This is the upright cover for a magnetometer strip, and it also steadies the strip's top. z = 0 is the underside of a 10 mm deck with a 28.2 mm hole.

- The deck has four M3 threads, open downward, at x and y = ±14.1 mm.
- From below, a guard tube 25 mm across ends at z = -1.6. It must be centred but not pressed on.
- The strip is 19 mm wide. Its top carries a guide, 19.7 mm across, from z = 92.5 to 97.5. A 1.5 mm O-ring on a 17.4 mm root in the guide must be squeezed by 10 to 15%, and slide as things grow with heat.
- A circuit board at z = 24 has a 30 mm hole round you.
- A glass dome, 78.5 mm inside radius, is centred at z = 30. Stay 2 mm off it.

Expect knocks of 30 g sideways and an estimated 700 g downward in a drop. Keep out anything that conducts. Yearly number: 40.

A long smooth bore, no metal and some sliding point to acetal, turned from bar and reamed.

The bore is 20 mm H8, which squeezes the O-ring by 13%. Its roof is at z = 98.5, 1 mm above the guide. The last 0.5 mm stays at 19.75 mm, as run-out for the reamer. At the mouth a cone opens to 21.2 mm, wider than the free O-ring at 20.4, so the housing slips over the guide without cutting it.

A well in the flange, 25.2 mm across and 2 mm deep, takes the guard tube with 0.6 mm of end play.

Outside it is 28 mm across, then 26 mm from z = 70 up. The top's 10 mm radius leaves 3.4 mm to the dome. The flange is 48 mm across and 3 mm thick, and lies under the deck. The housing weighs 47 g, so the drop pulls 320 N on it, 80 N per screw.

The part in FreeCAD (millimetres):

```python
"""Sensor housing. The white post; z = 0 is the face of its flange that lies under the deck."""

import math
import FreeCAD as App
import Part
from FreeCAD import Vector

LEFT = 180
RIGHT = 0
M3_CLEAR = 3.4
DECK_Z = -30
COLUMN_D, COLUMN_BORE, COLUMN_PLAY = 25, 20, 0.1
HOUSING_D, HOUSING_HEAD_D, HOUSING_STEP_Z, HOUSING_TOP_Z, HOUSING_FILLET = 28, 26, 40, 75, 10
HOUSING_FLANGE_D, HOUSING_FLANGE, HOUSING_SCREW_R = 48, 3, 20
HOUSING_WELL = 2
HOUSING_ROOF_Z = 68.5
HOUSING_CORE_D, HOUSING_RUN_OUT = 19.75, 0.5  # the bore is reamed H8 to this far from its roof
HOUSING_MOUTH_D, HOUSING_LEAD_IN = 21.2, 1.5  # for the guide's O-ring
HOUSING_DEPTH = HOUSING_ROOF_Z - DECK_Z + HOUSING_FLANGE
EDGE = 0.3  # broken edges and lead-ins


def polar(radius, bearing):
    return radius * math.cos(math.radians(bearing)), radius * math.sin(math.radians(bearing))


def either_side(spread, *bearings):
    return [bearing + way * spread for bearing in bearings for way in (-1, 1)]


def top_edges(shape):
    return [e for e in shape.Edges if abs(e.CenterOfMass.z - shape.BoundBox.ZMax) < 0.01]


HOUSING_SPOTS = [polar(HOUSING_SCREW_R, b) for b in either_side(45, RIGHT, LEFT)]

post = Part.makeCylinder(HOUSING_D / 2, HOUSING_STEP_Z - DECK_Z)
post = post.makeChamfer(2 * EDGE, top_edges(post))
head = Part.makeCylinder(HOUSING_HEAD_D / 2, HOUSING_TOP_Z - DECK_Z)
head = head.makeFillet(HOUSING_FILLET, top_edges(head))
bottom = Vector(0, 0, -HOUSING_FLANGE)
flange = Part.makeCylinder(HOUSING_FLANGE_D / 2, HOUSING_FLANGE, bottom)
housing = post.fuse([head, flange]).removeSplitter()

housing = housing.cut(Part.makeCylinder(HOUSING_CORE_D / 2, HOUSING_DEPTH, bottom))
housing = housing.cut(Part.makeCylinder(COLUMN_BORE / 2, HOUSING_DEPTH - HOUSING_RUN_OUT, bottom))
housing = housing.cut(Part.makeCylinder(COLUMN_D / 2 + COLUMN_PLAY, HOUSING_WELL, bottom))
housing = housing.cut(
    Part.makeCone(HOUSING_MOUTH_D / 2, COLUMN_BORE / 2, HOUSING_LEAD_IN, Vector(0, 0, HOUSING_WELL - HOUSING_FLANGE))
)
for x, y in HOUSING_SPOTS:
    housing = housing.cut(Part.makeCylinder(M3_CLEAR / 2, HOUSING_FLANGE + 2, Vector(x, y, -HOUSING_FLANGE - 1)))

result = housing.removeSplitter()
Part.show(result)
```
